Under the tail of an underwater vehicle an air bladder of 1.4 litres fills at 5 kPa, and needs a smooth ceiling that keeps it off the gear and cables above. From the centre of the aft cap's face, the cap has M4 threads at 39 mm down, 20 mm to each side; a service port on the centre needs 12.5 mm of radius free. A tube's underside lies 27 mm down, with an M4 thread 261 mm aft. The bladder is fixed there and at two points 13 mm aft, 92 mm to each side, where nothing stands above. Its hose fitting, 20 mm across, comes up 72 mm aft and 58 mm to port. The cowling leaves 104 mm to each side at the cap, 97 mm at 77 mm aft, 75 mm at 172 mm and 41 mm at 252 mm. It is always wet with sea water; 100 a year.

One flat plate under the tube makes the ceiling, and a lip folded at its front fixes it to the cap. The lip points down, so its bend is 27 mm below the centre and leaves the service port free. It is 56 mm wide and 19 mm deep, enough for both cap screws.

The plate follows the cowling a few millimetres inside it, up to 100 mm to each side at the front and 14 mm at the tip, to back as much of the bladder as it can. At 5 kPa a strip reaching 100 mm out from the middle bends with 25 N mm per mm, or 37 MPa in 2 mm sheet.

- The rear screw passes through into the tube.
- The two forward points have 5.4 mm holes for pressed-in M4 nuts, as nothing above could hold a thread.
- A 22 mm hole clears the hose fitting.

The sheet is 5052-H32, laser cut, bent, tumbled to take off sharp edges that would cut the film, and black anodised against the sea.

The part in CadQuery (millimetres):

```python
"""Bladder hanger. Its leg points down the cap, away from the service port.

Drawn upside down: Z points down from the tube's underside, 27 mm below the centre of the cap's face, and the plate runs aft along -X.
"""

import cadquery as cq


def pair(x, y):
    return [(x, y), (-x, y)]


def abreast(y, *xs):
    return [(x, side * y) for x in xs for side in (1, -1)]


AIR_PORT = (-58, -13)
BLADDER_BOLTS = pair(20, -39)
SHEET = 2
BEND_R = 2
CLINCH_M4 = 5.4

WEIGHT_Y = -6
WEIGHT_TUBE_R = 21
HANGER_Y, HANGER_LEG, HANGER_HALF = WEIGHT_Y - WEIGHT_TUBE_R, 19, 28
BLADDER_RIM = [(6, 100, 6), (86, 94, 300), (177, 72, 300), (254, 37, 30), (268, 14, 10)]
BLADDER_FRONT_BOLTS, BLADDER_REAR_BOLT, STEM_AT = abreast(92, 13), (261, 0), (72, -AIR_PORT[0])
HANGER_PLAN = cq.Plane(origin=(0, 0, 0), xDir=(-1, 0, 0), normal=(0, 0, 1))

# The plate; the third number of each rim point rounds that corner
rim = [(x, -y, r) for x, y, r in BLADDER_RIM] + BLADDER_RIM[::-1]
outline = cq.Sketch().polygon([(x, y) for x, y, r in [*rim, rim[0]]])
for x, y, r in rim:
    outline = outline.reset().vertices(cq.selectors.NearestToPointSelector((x, y, 0))).fillet(r)
outline = outline.reset()

plate = cq.Workplane(HANGER_PLAN).placeSketch(outline).extrude(SHEET)

# A sheet whose leg rises from the outer corner at the origin
bend = BEND_R + SHEET
leg = (
    cq.Workplane("XZ")
    .moveTo(-BLADDER_RIM[0][0], 0)
    .lineTo(-bend, 0)
    .tangentArcPoint((0, bend), relative=False)
    .lineTo(0, HANGER_LEG)
    .lineTo(-SHEET, HANGER_LEG)
    .lineTo(-SHEET, bend)
    .tangentArcPoint((-bend, SHEET), relative=False)
    .lineTo(-BLADDER_RIM[0][0], SHEET)
    .close()
    .extrude(HANGER_HALF, both=True)
)

front_holes = cq.Workplane(HANGER_PLAN).pushPoints(BLADDER_FRONT_BOLTS).circle(CLINCH_M4 / 2).extrude(SHEET)
rear_hole = cq.Workplane(HANGER_PLAN).center(*BLADDER_REAR_BOLT).circle(4.5 / 2).extrude(SHEET)
stem_hole = cq.Workplane(HANGER_PLAN).center(*STEM_AT).circle(22 / 2).extrude(SHEET)
leg_holes = (
    cq.Workplane("YZ")
    .pushPoints([(x, HANGER_Y - y) for x, y in BLADDER_BOLTS])
    .circle(4.5 / 2)
    .extrude(-SHEET)
)

result = plate.union(leg).cut(front_holes).cut(rear_hole).cut(stem_hole).cut(leg_holes)
```
